- On each side of a lifting suit's chest, a small block guides a cord down to the wrist. This part ties the block to the shoulder pad.
- Datum: the block's cross bar, 7 mm thick, its axis 5 above the pad's surface and square to the pull. There is 26 between the cheeks at its ends.
- The pad runs flat up from the bar for 62 mm.
- Pull: 59 N in steady use, 104 N at the peak, down the chest.
- The block must be able to tip on its bar.
- Sweat, rain and hand washing; the joint need never open in use.
- 200 a year.

A permanent joint that must tip is best made as a sewn loop: no buckle, and nothing to wear open. I use 25 mm webbing, 1.2 thick, which fits between the cheeks with 0.5 on each side. It is cut by laser, which seals the ends, and set over a form.

The strap runs 58 along the pad to the bar, turns round it with a 3.8 inner radius, so the 7 mm bar moves freely, and lies back on itself for 44. That makes about 131 of webbing.

The tail carries half the pull, 52 N at the peak. Its 44 leaves room for a crossed box stitch of 20 by 30 through both plies and the pad, and about 10 free beside the loop for the presser foot. The tail ends about 1 short of the strap's own end, so the seam always catches two plies.

CAD program (CadQuery, mm):

```python
"""Holder strap. The origin is the middle of its upper end, on the pad's surface: x runs down the pad to the bar, z away from the pad. The bar's axis lies at x = 58, z = 5, along y."""

import math
import cadquery as cq

WEBBING, WEB = 25, 1.2
TWO_PLIES = 2 * WEB + 0.1
BUCKLE_HIGH = 10
LOOP_ANGLE, LOOP_FOLD, TAIL = 35, 2, 44  # the fold's inner radius
HOLDER_RUN = 58

# the tail lies back on the strap; a crossed box stitch 20 x 30 in bonded polyester Tex 70 goes through both plies and the shoulder pad
back = math.radians(LOOP_ANGLE)
cos, sin = math.cos(back), math.sin(back)
outer = BUCKLE_HIGH / 2
r = outer - WEB
gap = TWO_PLIES - 2 * WEB
slope = (r * (1 + cos) - (LOOP_FOLD + WEB) * (1 - cos) - gap) / sin


def on_slope(radius, along):
    """A point so far from the bar's axis, square to the slope, and so far down the slope."""
    return HOLDER_RUN - radius * sin - along * cos, outer + radius * cos - along * sin


fold_x = on_slope(outer + LOOP_FOLD, slope)[0]  # from here the tail lies flat

result = (
    cq.Workplane("XZ")
    .moveTo(0, 0)
    .lineTo(HOLDER_RUN, 0)
    .threePointArc((HOLDER_RUN + outer, outer), on_slope(outer, 0))
    .lineTo(*on_slope(outer, slope))
    .tangentArcPoint((fold_x, TWO_PLIES), relative=False)
    .lineTo(fold_x - TAIL, TWO_PLIES)
    .lineTo(fold_x - TAIL, TWO_PLIES - WEB)
    .lineTo(fold_x, TWO_PLIES - WEB)
    .tangentArcPoint(on_slope(r, slope), relative=False)
    .lineTo(*on_slope(r, 0))
    .threePointArc((HOLDER_RUN + r, outer), (HOLDER_RUN, WEB))
    .lineTo(0, WEB)
    .close()
    .extrude(WEBBING / 2, both=True)
)
```
